We need the top deck of a dispensing machine, the surface that catches stray resin and gets wiped with solvent. Datum: machine centre, y rearwards, heights from the frames' top, mm.

It lies on two cross frames with M4 threads at (±195, −129) and (±195, 222.5), and on the console's flange, which starts at y −155 and has M4 nuts at x 0 and ±213, y −144. A post 60 wide and 16 long comes up through it and travels from y −89 to 211, with up to 4.3 of overrun at each end. The post carries a yoke whose underside sweeps past at height 5.5. Two bars, 6 thick, stand on the deck with M3 threads in their undersides at (±45, −104.5) and (±45, 227). An M4 earth screw comes from below at (−45, 160). Uprights stand at x ±225, and the rear panel ends at y 230. Below the deck's edge the panel holds the mains inlet, 48 wide about x −160, whose switch stands out to y 236 and whose plug stands out further. Volume is 200 a year.

The yoke passes 5.5 mm above the frames, so 4 mm plate leaves 1.5 mm of air. It is also thick enough to sink an M4 head, which needs 2.2 mm, and to hold the earth screw's thread. All fixing screws lie flush: the deck's own from above, so that a cloth runs over them, and the bars' screws from below.

Steel S235 is laser-cut, then drilled, tapped and countersunk from both sides. The slot is 64 x 325 mm. That leaves 2 mm beside the post and 4.5 mm beyond each end of its travel, just more than the overrun.

Behind the slot only 9.5 mm of plate is left, and the rear bar, screwed down on both sides of the slot, stiffens it. The deck reaches 3 mm past the rear panel, so that drips fall clear of the sheet, but not of the mains inlet: its switch stands out 3 mm further than the deck, and its plug more, so solvent from a plain edge would drip on both. A steel strip, 5 x 5 mm, is therefore bonded without a gap on top of the rear edge from x −219 to −80, so that nothing runs over the edge above the inlet. The strip stands higher than the yoke's underside, so it ends 10 mm short of the yoke, whose side sweeps past at x −70. At 450 mm the deck has no play between the uprights, so its width is held on the minus side.

The model, in CadQuery:

```python
"""Deck. Heights here count from the bench: the frames' top is at z 143."""

import cadquery as cq

SIDES = (-1, 1)
CLEARANCE = {3: 3.4, 4: 4.5, 5: 5.5, 6: 6.6, 8: 9}
SUNK_HEAD = 2.24  # ISO 10642 head over thread diameter
SHEET = 1.5
PLATE = 12  # every aluminium frame plate
BASE_X, BASE_Y = 225, 230  # half width, half depth
DECK_TOP, DECK_T, DECK_R = 147, 4, 6
DECK_Y = (-153, 233)
STRIP_X, STRIP = (DECK_R - BASE_X, -80), 5  # bonded on the rear edge, to keep solvent off the mains inlet
FRAME_TOP = DECK_TOP - DECK_T
FRAME_FRONT = -135
CROSS_Y = (FRAME_FRONT + PLATE / 2, BASE_Y - SHEET - PLATE / 2)
DECK_SCREW_X = 195
CONSOLE_TOP = [(x, -144) for x in (-213, 0, 213)]
DECK_EARTH_AT = (-45, 160)
DECK_EARTH_D = 4
Y_TRAVEL = (0, 300)
NECK_Y = -89
NECK_L = 16
NECK_ROOM = 4.5
POST_V = 30
COVER_Y = (-109, 232)
END_T = 6
END_SCREW_X = 45
END_Y = (COVER_Y[0] + SHEET + END_T / 2, 227)


def block(across, along, z, height):
    """A block between two pairs of coordinates, standing on z."""
    return (
        cq.Workplane("XY", origin=(sum(across) / 2, sum(along) / 2, z))
        .rect(across[1] - across[0], along[1] - along[0])
        .extrude(height)
    )


def both(half):
    return -half, half


DECK_SCREWS = [(s * DECK_SCREW_X, y) for s in SIDES for y in CROSS_Y] + CONSOLE_TOP
END_SCREWS = [(s * END_SCREW_X, y) for y in END_Y for s in SIDES]

top = cq.Workplane("XY", origin=(0, 0, DECK_TOP))
# seen from below, y runs the other way
underside = cq.Workplane(cq.Plane(origin=(0, 0, FRAME_TOP), xDir=(1, 0, 0), normal=(0, 0, -1)))

neck_slot = block(
    both(POST_V + 2),
    (NECK_Y - NECK_L / 2 - NECK_ROOM, NECK_Y + NECK_L / 2 + Y_TRAVEL[1] + NECK_ROOM),
    FRAME_TOP,
    DECK_T,
).edges("|Z").fillet(2)

strip = block(STRIP_X, (DECK_Y[1] - STRIP, DECK_Y[1]), DECK_TOP, STRIP)

result = (
    block(both(BASE_X), DECK_Y, FRAME_TOP, DECK_T)
    .edges("|Z")
    .fillet(DECK_R)
    .cut(neck_slot)
    .union(strip)
    .copyWorkplane(top)
    .pushPoints(DECK_SCREWS)
    .cskHole(CLEARANCE[4], SUNK_HEAD * 4, 90)
    .copyWorkplane(underside)
    .pushPoints([(x, -y) for x, y in END_SCREWS])
    .cskHole(CLEARANCE[3], SUNK_HEAD * 3, 90)
    .copyWorkplane(top)
    .pushPoints([DECK_EARTH_AT])
    .hole(DECK_EARTH_D)
)
```
